Closing the healthy hand presses a switch in the palm of its glove, and the powered glove on the other hand follows. This is the housing of that switch. Datum: middle of its base on the glove, z up, mm.
- Board: 34 × 15 × 1, with a push switch 1.5 high in its middle.
- Lid: soft, 1.2 thick, glued on the rim; its pin reaches 2 below the rim.
- Cable: leaves through the -y side at x -12.5, z 5.1. Its strain relief has a neck 3.8 wide between two flanges 1.4 apart, and reaches down to z 3.2.
- A cloth patch over it lies flat for just over 40 mm, with its underside 8.2 above the base.
- A squeeze of the hand, taken as 30 N, lands on the middle.
- No sharp edges in the palm. 20,000 a year.

The patch and the lid fix the height: 8.2 − 1.2 puts the rim at 7 mm. The pin then ends at z 5. With the board's underside at 2.2 mm, the switch tops out at 4.7 mm, which leaves 0.3 mm, so a resting hand doesn't press it.

The board stands on three ribs. One lies right under the switch, so the squeeze goes straight into the floor and doesn't bend the board. The other two stand 8 and 14 mm to either side of it.

The box is an ABS moulding, 40 × 18 mm with 1.2 mm walls and 1° of draft, parted at the rim. Its corners are rounded to 3.2 mm for the palm. The edge round the base is rounded to 1 mm, because a squeeze presses it into the palm through only 1 mm of knit, and a sharp edge there would miss the brief. The wall stays 1.2 mm thick or more round the bend. A 4 mm notch, open at the rim and 3.2 mm above the base at its foot, takes the neck of the strain relief. The cable drops in from above with its board, and the lid shuts it in. The wall stands between the two flanges, so a tug on the cable never reaches the solder.

The model, in build123d:

```python
"""Switch case."""

from build123d import *

CASE_L = 40
CASE_W = 18
CASE_H = 7
CASE_WALL = 1.2
CASE_LEDGE = 2.2
CASE_EDGE_R = 1  # round the base, which a squeeze presses into the palm
CABLE_X = -12.5
NOTCH_W = 4


def rib(x0, x1, y0, y1, z_root, z_tip, draft=0.6):
    """These sizes at its root, with draft."""
    return Solid.extrude_taper(Face.make_rect(abs(x1 - x0), abs(y1 - y0), Plane(((x0 + x1) / 2, (y0 + y1) / 2, z_root), x_dir=(1, 0, 0), z_dir=(0, 0, z_tip - z_root))), (0, 0, z_tip - z_root), draft)


def plate(x0, x1, y0, y1, z=0, r=2):
    with BuildSketch(Plane.XY.offset(z)) as sketch:
        with Locations(((x0 + x1) / 2, (y0 + y1) / 2)):
            RectangleRounded(x1 - x0, y1 - y0, r)
    return sketch.sketch


def case_outline(inset=0, z=0):
    return plate(-CASE_L / 2 + inset, CASE_L / 2 - inset, -CASE_W / 2 + inset, CASE_W / 2 - inset, z, 3.2 - inset)


def case_notch():
    return rib(CABLE_X - NOTCH_W / 2, CABLE_X + NOTCH_W / 2, -CASE_W / 2 - 2, -CASE_W / 2 + 2, CASE_H, CASE_LEDGE + 1)


with BuildPart() as part:
    extrude(case_outline(0, CASE_H), amount=-CASE_H, taper=1)
    fillet(part.edges().group_by(Axis.Z)[0], CASE_EDGE_R)
    extrude(case_outline(CASE_WALL, CASE_H), amount=CASE_WALL - CASE_H, taper=1, mode=Mode.SUBTRACT)
    add([rib(x - 0.5, x + 0.5, -5, 5, CASE_WALL, CASE_LEDGE) for x in (-8, 0, 14)])
    add(case_notch(), mode=Mode.SUBTRACT)

result = part.part
```
